Design the last gear of a robot vacuum cleaner's wheel drive. It sits on the wheel's axle and turns it. Heights are from the outer face of the gear case's floor.

The axle is stainless steel, 5.97 mm, knurled from 2.6 to 7.6. Bronze bushes end at 2.0 below and start at 8.6 above; the gear alone keeps the axle in place between them. The driver is an acetal pinion of 12 teeth, module 0.8, 20 degrees, shift +0.3, at 22.4 mm centres, with teeth from 3.0 to 8.4. The ratio is 44:12. From 8.4 up, a larger wheel on the pinion's shaft comes within 5.8 mm of the axle's centre. The case leaves a radius of 18.6 mm; its floor, at 1.8, is recessed to 1.45 within 8 mm of the axle's centre.

Torque is 0.3 N m running and 0.5 at the peak, at 88 rpm. We build 200,000 a year.

Forty-four teeth with a shift of −0.3 suit the pinion and the 22.4 mm centres; the tip diameter is 36.3 mm. At the peak the teeth carry 0.5 N m / 17.6 mm = 28 N. On 5 mm of shared face that is about 20 MPa at the root, which acetal bears, and it runs quietly with little grease.

The bore is 5.89 mm, pressed over the knurl, so no key is needed. The hub runs from 2.15 to 8.45, which leaves 0.15 mm to each bush and fixes the axle's end play at 0.3. The teeth stop at 8.0, 0.4 below the large wheel, and only a 10 mm boss goes higher.

To cool evenly and stay round, the gear is cored from the top to a 2.4 mm web, with 1.7 mm of rim under the teeth. The pin gate lies under the web at 6.6 mm radius, where the floor's recess gives its scar 0.7 mm of room.

The model, in CadQuery:

```python
"""Wheel gear 3."""

import math
import cadquery as cq

WHEEL_3 = (0.8, 44, -0.3)
BACKLASH = 0.07  # off each tooth
GEAR_3_Z = (2.15, 8, 8.45)
AXLE_D = 5.97


def polar(r, angle):
    return r * math.cos(math.radians(angle)), r * math.sin(math.radians(angle))


def gear_outline(gear, gap_on_x):
    """Involute teeth of 20 degrees. Pinions have a tooth on the x axis and wheels a gap, so that a train in line meshes."""
    m, teeth, shift = gear
    r, pressure = m * teeth / 2, math.radians(20)
    base, tip, root = r * math.cos(pressure), r + m * (1 + shift), r - m * (1.25 - shift)
    involute = lambda a: math.tan(a) - a
    thick = m * (math.pi / 2 + 2 * shift * math.tan(pressure)) - BACKLASH
    half = lambda at: math.degrees(thick / 2 / r + involute(pressure) - involute(math.acos(min(base / at, 1))))
    flank = [root, (max(root, base) + tip) / 2, tip]
    step = 360 / teeth
    outline = cq.Workplane("XY").moveTo(*polar(root, step * gap_on_x / 2 - half(root)))
    for middle in (step * (k + gap_on_x / 2) for k in range(teeth)):
        up, down = [polar(a, middle - half(a)) for a in flank], [polar(a, middle + half(a)) for a in flank[::-1]]
        outline = (
            outline.threePointArc(up[1], up[2])
            .lineTo(*down[0])
            .threePointArc(down[1], down[2])
            .lineTo(*polar(root, middle + step - half(root)))
        )
    return outline.close()


def web(gear, hub_r, face, floor):
    """Cores a moulded wheel out between its hub and its rim."""
    rim, lean = gear[0] * (gear[1] / 2 - 1.25 + gear[2]) - 1.7, 0.15
    return (
        cq.Workplane("XZ")
        .polyline([(hub_r, face), (rim, face), (rim - lean, floor), (hub_r + lean, floor)])
        .close()
        .revolve(360, (0, 0, 0), (0, 1, 0))
    )


low, face, top = GEAR_3_Z
gear = (
    gear_outline(WHEEL_3, True)
    .extrude(face - low)
    .translate((0, 0, low))
    .union(cq.Workplane("XY", origin=(0, 0, face)).circle(10 / 2).extrude(top - face))
    .cut(web(WHEEL_3, 5.4, face, low + 2.4))
)
gear = (
    gear.cut(cq.Workplane("XY", origin=(0, 0, low)).circle((AXLE_D - 0.08) / 2).extrude(top - low))
    .faces("<Z")
    .edges(cq.selectors.NearestToPointSelector((0, 0, low)))
    .chamfer(0.3)
)

result = gear
```
